The right flank of a walk-behind lifting machine's chassis needs an upright member, inner face 262 mm from the centreline, that ties a 30 mm belly plate (150 to 180 mm above the floor, from 205 mm ahead of the front axle to 910 behind) to a tail floor topping out at 380 mm and a tail deck at 430, which end 1,680 behind. The deck starts 1,297 behind, and two weight plates under the floor, reaching down to 298 mm, are welded to the member too. It meets a bumper 245 mm ahead of the axle, lets a 70 mm axle tube centred 228 mm up be lowered in from above, hides the foot of a bonnet that ends 270 mm up just inside it, and carries a stabiliser mount outside, 244 to 469 mm behind the axle and 156 to 306 mm up. Bending reaches 2.6 kN·m where belly and tail meet; it lives outdoors, and 60 are needed a year.

One long profile can join belly, tail and bumper without a splice, so I cut it from 12 mm S355 plate by laser and weld it in. Where the belly ends, the lower edge steps up to follow the tail floor and leaves 120 mm of depth. There 2.6 kN·m gives 2.6e6 / (12 × 120² / 6) = 90 MPa, without counting the floor.

The axle slot is open at the top and 80 mm wide, with its floor 188 mm up. That leaves 5 mm round the tube at the sides and below, and 38 mm radii keep the slot's bottom free of sharp corners. The top edge is 284 mm high beside the slot and rises to 380 toward the tail, so everywhere but at the slot it covers the bonnet's foot by 14 mm or more.

Two 6.6 mm holes hold the plate while its edges are chamfered. They lie under the stabiliser mount, which closes them.

The part in CadQuery (millimetres):

```python
"""Right side plate, drawn in side view: x runs forward from the front axle, y up from the floor and z outward from the inner face."""

import cadquery as cq

PLATE = 12
CLEAR = {3: 3.4, 4: 4.5, 5: 5.5, 6: 6.6, 8: 9, 10: 11, 12: 13.5, 16: 17.5, 20: 22}
TYRE_R = 228
TAIL_X = -1680
NOSE_X = 245
BELLY_Z = 150
FLOOR_TOP = 380
TAIL_TOP = 430
TAIL_FOOT = 303
REAR_WALL_X = -1297
MID_WALL_X = -910
DECK_FRONT = -862
LEG_PIVOT = (-354, 356, 228)
TOOLING_HOLES = [(LEG_PIVOT[0] + x, LEG_PIVOT[2]) for x in (-90, 90)]  # hold a side plate while its edges are broken; the leg's base covers them


def outline(*corners):
    """A polygon plate; a third number rounds its corner."""
    plate = cq.Workplane("XY").polyline([c[:2] for c in corners]).close().extrude(PLATE)
    for x, y, r in (c for c in corners if len(c) > 2):
        plate = plate.edges(cq.selectors.NearestToPointSelector((x, y, PLATE / 2))).fillet(r)
    return plate


slot, top = 40, 284
part = outline((TAIL_X, TAIL_TOP), (TAIL_X, TAIL_FOOT, 25), (MID_WALL_X - 15, 260, 20), (MID_WALL_X, BELLY_Z), (205, BELLY_Z), (NOSE_X, 190), (NOSE_X, top),
               (slot, top, 8), (slot, TYRE_R - slot, 38), (-slot, TYRE_R - slot, 38), (-slot, top, 8), (-326, 314), (DECK_FRONT, FLOOR_TOP), (REAR_WALL_X, FLOOR_TOP), (REAR_WALL_X, TAIL_TOP))
holes = cq.Workplane("XY").pushPoints(TOOLING_HOLES).circle(CLEAR[6] / 2).extrude(PLATE)

result = part.cut(holes)
```
